The left leg of a standing robot is a rigid tube in styled shells. This is the front shell of the thigh, which also holds a microphone. Sizes are mm: outward and forward from the tube's centre line, and up from the floor.

- Tube: 40 wide, 30 deep. Its front wall has 5 mm holes on the centre line at 256 and 306 up; 2.9 mm tapping screws arrive through them from behind.
- Rear shell: meets this one in the plane of the centre line.
- Knee: the shell stands on a floor at 214.8 up, inside a ring of 44 inner radius centred 11 outward, up to 240.
- Pelvis: the shell rises into a leg opening whose edge runs (outward / up) −44 / 304, −25 / 333, −12 / 349, 9 / 359, 31 / 366, 54 / 376 at the joint; the opening widens toward the front by 0.75° a side.
- Microphone: 6 mm capsule, 11 outward, 31 forward, 320 up, facing ahead.
- Knocks of 20 N; 500 a year.

The tube carries the robot, so this shell only has to keep its shape. It is moulded in ABS with a 2.5 mm wall, open toward the rear so that its core draws out backward.

It swells from 62 mm wide at the knee, where it must fit inside the ring, to 78 mm below the hip. The top is trimmed to the pelvis's leg opening with a gap of 0.5 mm at the joint, which the draft on both edges widens to 1.5 mm at the front, and a short land blunts the thin rim on the inner side.

Two bosses rest on the tube's front wall. Their 4.7 mm spigots sit in the tube's holes and place the shell before the screws bite. Cored only 13 mm deep, the upper boss would stay solid for the last 7 mm before the wall; 6.5 mm thick behind a 2.5 mm wall, it would leave a sink mark on the front. So both cores run almost to the wall, 15 mm deep in the lower boss and 20 mm in the upper. The plastic left round them, some 2.3 mm thick at the root, can still show as a faint ring, but the screws need it. Along the joint, lips 2 mm high overlap the rear shell from 219 to 318 mm up.

A third boss holds the microphone in a 6.2 mm pocket, with a 3 mm hole to the front. A panel line and two short slots, all 0.7 mm deep, are decoration.

The part in build123d (millimetres):

```python
"""Left thigh front. x runs outward from the robot's centre line, 56 inward of the tube's; y runs backward from the tube's centre line, and z up from the floor."""

import math
from functools import cache
from build123d import *

FRONT, BACK = -1, 1  # the way along y of a half shell
LEFT, RIGHT = 1, -1  # the way along x of a limb
WALL = 2.5
DRAFT = math.tan(math.radians(1.5))
SEAM, SEAM_DEPTH = 1.2, 0.7  # panel lines
LIP, LIP_HIGH, LIP_PLAY = (1.3, 2.35), 2, 0.15  # the half-lap where two shells meet, from their outer face
HIP = [(110, 376), (87, 366), (65, 359, 50), (44, 349, 35), (31, 333), (12, 304), (12, 200), (110, 200)]  # the leg opening
THIGH_LAND = (323.3, 27)
THIGH = [(215, 28, 90, 31, 2.4), (240, 28, 90, 32, 2.4), (263, 27, 90, 33, 2.4), (285, 25, 91, 35, 2.3), (307, 24, 97, 38, 2.2), (329, 23, 101, 41, 2.1), (350, 23, 96, 40, 2.1), (371, 27, 83, 32, 2.1)]
STRUT_X = (36, 76)
STRUT_Y = 15
POST_X = sum(STRUT_X) / 2  # the leg shells are screwed through the strut's front wall


def across(y=0):
    """Sketches (x, z) at y; its heights run toward the front."""
    return Plane.XZ.offset(-y)


def oblong(width, height, radius=0, at=(0, 0)):
    return [(at[0] + i * width / 2, at[1] + j * height / 2, radius) for i, j in ((-1, -1), (1, -1), (1, 1), (-1, 1))]


def rounded(corners, by=0, height=0):
    """A closed outline of lines and arcs from corners (u, v, radius), moved inward."""
    spots = [Vector(c[0], c[1], height) for c in corners]
    turn = math.copysign(1, sum(a.cross(b).Z for a, b in zip(spots, spots[1:] + spots[:1])))
    bends = []
    for k, corner in enumerate(corners):
        a, b = (spots[k] - spots[k - 1]).normalized(), (spots[(k + 1) % len(spots)] - spots[k]).normalized()
        angle = math.atan2(a.cross(b).Z, a.dot(b))
        p = spots[k] + Vector(-a.Y - b.Y, a.X + b.X) * (turn * by / (1 + a.dot(b)))
        r = max(corner[2] - by * math.copysign(1, angle * turn), 0.3) if corner[2:] and corner[2] else 0
        run = r * math.tan(abs(angle) / 2)
        bends.append((p - a * run, p + (b - a).normalized() * r * (1 / math.cos(angle / 2) - 1), p + b * run) if r else (p,))
    edges = []
    for bend, following in zip(bends, bends[1:] + bends[:1]):
        edges += [Edge.make_three_point_arc(*bend)] if len(bend) > 1 else []
        edges += [Edge.make_line(bend[-1], following[0])] if (bend[-1] - following[0]).length > 1e-5 else []
    return Wire(edges)


def prism(corners, start, end, at=Plane.XY, by=0, draft=DRAFT):
    """An extrusion that narrows from start to end by its draft, or widens if that is negative."""
    base = Plane(at.origin + at.z_dir * start, z_dir=at.z_dir * (end - start))
    bar = Solid.extrude(at * Face(rounded(corners, by, start)), at.z_dir * (end - start))
    flanks = [f for f in bar.faces() if abs(f.normal_at().dot(at.z_dir)) < 0.5]
    return bar.draft(flanks, base, math.degrees(math.atan(draft))) if draft else bar


def turned(profile, at=Plane.XY, by=0):
    """A body of revolution about the plane's normal, from corners (r, z, radius)."""
    return at * Solid.revolve(Plane.XZ * Face(rounded(profile, by)), 360, Axis.Z)


def peg(start, way, length, d, draft=0):
    """A round pin or hole that widens from its start by its draft in degrees."""
    at = Plane(start, z_dir=way)
    return Solid.make_cone(d / 2, d / 2 + length * math.tan(math.radians(draft)), length, at) if draft else Solid.make_cylinder(d / 2, length, at)


def hollowed(rows, wall):
    """Rows of the room inside a limb, which runs past both open ends."""
    out = []
    for k, (z, x0, x1, depth, shape) in enumerate(rows):
        a, b = rows[max(k - 1, 0)], rows[min(k + 1, len(rows) - 1)]
        w0, w1, wd = (wall * math.hypot(1, (b[i] - a[i]) / (b[0] - a[0])) for i in (1, 2, 3))
        past = math.copysign(0.5 * bool(wall), rows[-1][0] - rows[0][0]) * ((k == len(rows) - 1) - (k == 0))
        out.append((z + past, x0 + w0, x1 - w1, depth - wd, shape))
    return out


def on_section(row, angle, n, way, wall, dip=0):
    """A point of a limb's section, at an angle from its crown; the flanks lean in by the draft."""
    z, x0, x1, depth, _ = row
    u, v, half, past = math.sin(math.radians(angle)), abs(math.cos(math.radians(angle))), (x1 - x0) / 2, bool(wall)
    r = (abs(u) ** n + v ** n) ** (-1 / n) * (1 - dip / half)
    return Vector((x0 + x1) / 2 + u * r * (half - 2 * DRAFT * depth * v * r), way * ((depth + past) * v * r - past), z)


def limb(rows, way, wall=0):
    """The front or back half of a limb that stands along z. With a wall: the room inside."""
    sections = []
    for row in hollowed(rows, wall):
        points = [on_section(row, angle, row[4], way, wall) for angle in range(-90, 91, 9)]
        sections.append(Wire([Edge.make_spline(points, parameters=list(range(len(points)))), Edge.make_line(points[-1], points[0])]))
    return Solid.make_loft(sections)


def seam(corners, way, skin, width=SEAM):
    """A panel line round an outline (x, z), sunk as far as the given skin; without a width, a shallow pocket."""
    line = prism(corners, -way * 5, -way * 120, across(), 0, 0)
    return (line - prism(corners, 0, -way * 121, across(), width, 0) if width else line) - skin


def lap(form, spans, way, y=0):
    """Along a shell's rim, within spans of (x, z): the lip that the front half adds, or the rebate that the back half loses."""
    play = LIP_PLAY * (way == BACK)
    outer, inner = (section(form(FRONT, by), across(y), mode=Mode.PRIVATE) for by in (LIP[0] - play, LIP[1] + 4 * play))
    strips = [(outer - inner) & across(y) * Face(rounded([(x0, z0), (x1, z0), (x1, z1), (x0, z1)], -play)) for (x0, x1), (z0, z1) in spans]
    return [Solid.extrude(face, (0, LIP_HIGH + play, 0)) for strip in strips for face in strip.faces()]


def one(shape):
    """The main body of a shape, without the crumbs that a cut leaves."""
    return shape.solids().sort_by(SortBy.VOLUME)[-1]


def hip_opening(side, way, by=0, draft=-DRAFT, blend=0):
    return prism([(side * x, z, *(r or [blend])) for x, z, *r in HIP], way * 3, -way * 70, across(), by, draft)


@cache
def thigh_form(way, wall=0):
    return limb(THIGH, way, wall)


def post(x, z, y, way=BACK):
    return Plane((x, y, z), z_dir=(0, way, 0))


def boss(at, d=6.2, length=70):
    return peg(at.origin, -at.z_dir, length, d, 0.6)


def spigot(at):
    """Locates a boss in the frame or in the well that it meets."""
    return peg(at.origin + at.z_dir * 1.8, -at.z_dir, 2, 4.7, 1)


def pilot(at, depth=10.5, d=2.45):
    return peg(at.origin + at.z_dir * 2, -at.z_dir, depth + 2, d, -0.55)


THIGH_LAPS = [((0, 120), (219, 318))]
THIGH_POSTS = [post(POST_X, z, -STRUT_Y) for z in (256, 306)]
MIC_AT = (67, -31, 320)


def twin_slots(x, z, pitch, long):
    return [oblong(2.4, long, 1.1, (x + side * pitch / 2, z)) for side in (LEFT, RIGHT)]


def thigh_land(way):
    z, r = THIGH_LAND
    return peg((20, -way, z + r), (1, 0, 0), 14, 2 * r)


@cache
def make_left_thigh_front():
    panel, skin = [(41, 222), (76, 222), (60, 338, 11), (37, 338, 10)], thigh_form(FRONT, SEAM_DEPTH)
    mic = Plane(MIC_AT, z_dir=(0, 1, 0))
    with BuildPart() as piece:
        add(thigh_form(FRONT))
        add(thigh_form(FRONT, WALL) - [*map(boss, THIGH_POSTS), boss(mic, 9)], mode=Mode.SUBTRACT)
        add(hip_opening(LEFT, FRONT, 0.4, DRAFT / 2), mode=Mode.INTERSECT)
        add([*map(spigot, THIGH_POSTS), *lap(thigh_form, THIGH_LAPS, FRONT)])
        add([*(pilot(at, depth) for at, depth in zip(THIGH_POSTS, (15, 20))), turned([(0, 1), (3.1, 1), (3.05, -3), (1.5, -3), (1.5, -15), (0, -15)], mic), thigh_land(FRONT)], mode=Mode.SUBTRACT)  # each boss is cored almost to the wall, against sink marks
        add([seam(panel, FRONT, skin), *(seam(slot, FRONT, skin, 0) for slot in twin_slots(49, 322, 6, 10))], mode=Mode.SUBTRACT)
    return one(piece.part)


result = make_left_thigh_front()
```
